- Joins the link of a toggle clamp to its arm, and carries the whole locking force.
- Runs in a hardened bush in the link: 6 mm long, 5.98 mm bore, greased.
- An arm plate 3 mm thick lies on each side. Holes are 5 mm, with a 90 degree countersink 6.4 mm wide on the outer face.
- The link is 6 mm wide and must swing freely between the plates, with at least 0.25 mm of float.
- A handle sweeps past 0.25 mm outside each plate, so nothing may stand proud.
- The pin must not walk sideways or come out.
- Load: 5.7 kN across the pin, half to each plate.
- Indoors with coolant mist; 20,000 needed a year.

With only 0.25 mm outside the plates there is no room for a head. The pin's ends are flared into the countersinks instead, to 6.2 mm across and 0.1 mm below the surface. Overall it is 12.1 mm long.

Shoulders 6.3 mm apart take the force of flaring and keep the plates 0.3 mm wider than the link. They also stop the pin from walking.

The 5.94 mm journal presses on the bush with 5,700 / (5.94 × 6) = 160 MPa, so it is induction hardened and ground. Each 5 mm tenon carries 2,850 / 19.6 = 145 MPa in shear. To keep that section whole, the hollow for the flaring tool is only 0.7 mm deep, and 2.2 mm of the tenon in each plate stays solid.

420 stainless suits both needs: it hardens at the journal, while annealed ends remain soft enough to spread. The blank is cold formed.

CAD program (OpenSCAD, mm):

```openscad
// Link pin.

$fn = 96;

T = 3;
ARM_PLAY = 0.15;
ARM_IN = T + ARM_PLAY;
ARM_OUT = ARM_IN + T;
BUSH_BORE = 6;
JOURNAL_D = BUSH_BORE - 0.06;  // greased; the bore closes by 0.02 when the bush is pressed in
TENON_D = 5;  // setting swells the tenon tight in its reamed hole
ROOT_R = 0.1;
CURL_WALL = 0.55;
RECESS_D = TENON_D - 2 * CURL_WALL;
SINK_D = 6.4;
FLARE_UNDER = 0.1;  // the ends are flared just under flush, so that the handle passes over them
FLARE_DEEP = 0.8;  // from the plate's outer face down to the hollow's floor

// Half the section of a pin whose two ends are alike, from the points [r, z] of one end.
module both_ends(points) {
    polygon(concat(
        [for (i = [len(points) - 1 : -1 : 0]) [points[i][0], -points[i][1]]],
        points
    ));
}

// The hollow fillet between the shoulder and the tenon.
function root(shoulder) = [
    for (a = [270 : -7.5 : 180])
        [TENON_D / 2 + ROOT_R + ROOT_R * cos(a), shoulder + ROOT_R + ROOT_R * sin(a)]
];

module make_pin(shoulder, end) {
    rotate_extrude()
        both_ends(concat([[JOURNAL_D / 2, shoulder]], root(shoulder), end));
}

top = ARM_OUT - FLARE_UNDER;
floor_z = ARM_OUT - FLARE_DEEP;
rim = SINK_D / 2 - FLARE_UNDER;

make_pin(ARM_IN, [
    [TENON_D / 2, ARM_OUT - (SINK_D - TENON_D) / 2],
    [rim, top],
    [RECESS_D / 2 + top - floor_z, top],
    [RECESS_D / 2, floor_z],
    [0, floor_z]
]);
```
